- Joins a moulded plastic hub to a motor shaft that turns at 7,000 rpm.
- Shaft: 3.175 mm diameter, with a flat 1.2 mm from the axis over its last 16 mm. Take the shaft's tip as datum.
- The plastic is moulded round the part from the tip down to 10.5 mm below it, and closes over the tip as the stop. It can spare a 5 mm core. On two opposite sides the roots of its snap fingers run on to 13 mm below the tip; they leave the part 4.5 mm radius there, and two gaps 5 mm wide for the screw.
- Below the plastic, the part may reach 15.8 mm from the tip and 6 mm radius; fixed parts lie beyond.
- An M2.5 x 3 set screw, put in from the side, must lock it to the flat and not stick out.
- Torque up to 60 N mm both ways, and a 30 N pull along the shaft.
- It must come off for service and run true. 20,000 a year.

Running true decides the process: bore and outside are turned in one chucking, from free-cutting brass C360. The bore is reamed to 3.2 mm, so the bush slides on the shaft with only 0.025 mm of play.

It is 15.5 mm long. The stem, 5 mm across and 10.5 long, is the part inside the plastic, and leaves 0.9 mm of brass round the bore. It is shown smooth, but needs a knurl to hold torque and pull in the plastic.

The head below is 9 mm across and 5 long. That size comes from the set screw: 4.5 less 1.6 gives 2.9 mm of thread, about six turns of M2.5. With its tip on the flat the screw ends 4.2 mm from the axis, inside the head. Its hole is 2.2 mm up from the lower face, where the shaft still has its flat. In the mould the hole must face a gap between the finger roots, which reach down past its upper edge.

A 0.4 mm radius joins stem and head, and the stem's end is broken by 0.2 mm.

The part in FreeCAD (millimetres):

```python
"""Hub bush. Reamed to slide on the shaft, whose end stops in the hub; the knurl on its stem is drawn plain.

z = 0 is the head's lower face, and the shaft's tip is at z = 15.5.
"""

import math

import FreeCAD as App
import Part
from FreeCAD import Vector

SEAT_T = 3
BUSH_D, BUSH_L, BUSH_DROP, BUSH_BORE, BUSH_ROOT_R, BUSH_BREAK = 5, 15.5, 8, 3.2, 0.4, 0.2
BUSH_HEAD_D = 9
BUSH_HEAD_L = BUSH_DROP - SEAT_T
SET_D = 2.5
SET_Z = 2.2


def bush_outside():
    r, head = BUSH_D / 2, BUSH_HEAD_D / 2
    root_start = Vector(r + BUSH_ROOT_R, 0, BUSH_HEAD_L)
    root_end = Vector(r, 0, BUSH_HEAD_L + BUSH_ROOT_R)
    k = BUSH_ROOT_R * (1 - math.sqrt(0.5))
    root_mid = Vector(r + k, 0, BUSH_HEAD_L + k)

    lower = Part.makePolygon([Vector(0, 0, 0), Vector(head, 0, 0), Vector(head, 0, BUSH_HEAD_L), root_start])
    root = Part.Arc(root_start, root_mid, root_end).toShape()
    upper = Part.makePolygon([
        root_end,
        Vector(r, 0, BUSH_L - BUSH_BREAK),
        Vector(r - BUSH_BREAK, 0, BUSH_L),
        Vector(0, 0, BUSH_L),
        Vector(0, 0, 0),
    ])
    profile = Part.Face(Part.Wire(lower.Edges + [root] + upper.Edges))
    return profile.revolve(Vector(0, 0, 0), Vector(0, 0, 1), 360)


bush = bush_outside()
bush = bush.cut(Part.makeCylinder(BUSH_BORE / 2, BUSH_L))
bush = bush.cut(Part.makeCylinder(SET_D / 2, BUSH_HEAD_D, Vector(0, 0, SET_Z), Vector(1, 0, 0)))

result = bush
Part.show(result)
```
